This part joins a bought split rim to a rover's axle so that wheel and hub come off together by one M10 nut. With the outer face of the axle's bearing as zero, the rim's inboard face lies at 9 mm; the rim is 4 mm thick there, with a 24.3 mm hole and four M8 bolts on a 71 mm circle, inside a 97 mm dish. The axle has a 12 mm seat with a 4 x 4 x 12 mm key standing 1.5 mm proud, and its thread begins at 15 mm, under a 20 mm washer; the bearing's inner ring is 20.4 mm across, and the fixed housing round it is 40 mm across and ends at 3.5 mm. It bears 5.3 N m and 500 N shocks outdoors, on grass and gravel; 200 a year.

Only the inner ring turns, so the hub meets the bearing with a 19 mm nose, smaller than the ring's 20.4 mm. The nose is 5 mm long and holds the flange 1.5 mm clear of the housing.

The flange, 88 mm across and 4 mm thick, fits inside the dish and has 9 mm holes for the M8 bolts. A 24 mm pilot centres the rim. It is 7 mm long against 4 mm of rim, so the nut's washer presses on the hub and leaves the rim to its own bolts. The hub ends 1 mm past the start of the axle's thread, so the nut can clamp it.

I turn it from S355, with rim face, pilot and bore in one chucking, then broach the keyway and powder coat it. Bore, keyway, pilot, both ends, the rim face and the bolt heads' seats are masked and then oiled: a coat of 0.08 mm on each side would take 0.16 mm off the bore, which then wouldn't pass over the axle's seat, and paint in the clamped joints would settle and slacken them. At 5.3 N m the key presses with 785 N on 12 mm², or 65 MPa, which this steel bears.

The part in CadQuery (millimetres):

```python
"""Hub flange. Its nose bears on the bearing's inner ring alone, and its pilot centres the rim.

z = 0 is the flange's inboard face, 5 mm out from the bearing's outer face; +z points outward, to the rim.
"""

import cadquery as cq

CLEAR = {3: 3.4, 4: 4.5, 5: 5.5, 6: 6.6, 8: 9}
LEAD_IN = 0.4
HUB_T = 4
HUB_D = 88
HUB_BORE, HUB_NOSE_D, HUB_NOSE_L = 12, 19, 5
HUB_PILOT_D = 24
HUB_PILOT_L = 7
KEY_W = 4
KEYWAY_TO = 7.8
BOLT_PCD = 71

keyway = (
    cq.Workplane("XY")
    .center(0, KEYWAY_TO / 2)
    .rect(KEY_W, KEYWAY_TO)
    .extrude(HUB_T + HUB_PILOT_L, both=True)
)

hub = (
    cq.Workplane("XY")
    .circle(HUB_D / 2)
    .extrude(HUB_T)
    .faces(">Z")
    .workplane()
    .circle(HUB_PILOT_D / 2)
    .extrude(HUB_PILOT_L)
    .faces("<Z")
    .workplane()
    .circle(HUB_NOSE_D / 2)
    .extrude(HUB_NOSE_L)
    .faces(">Z")
    .workplane()
    .hole(HUB_BORE)
    .faces("<Z or >Z")
    .edges()
    .chamfer(LEAD_IN)
    .cut(keyway)
    .faces(">Z")
    .workplane(origin=(0, 0, 0))
    .polarArray(BOLT_PCD / 2, 45, 360, 4)
    .hole(CLEAR[8])
)

result = hub
```
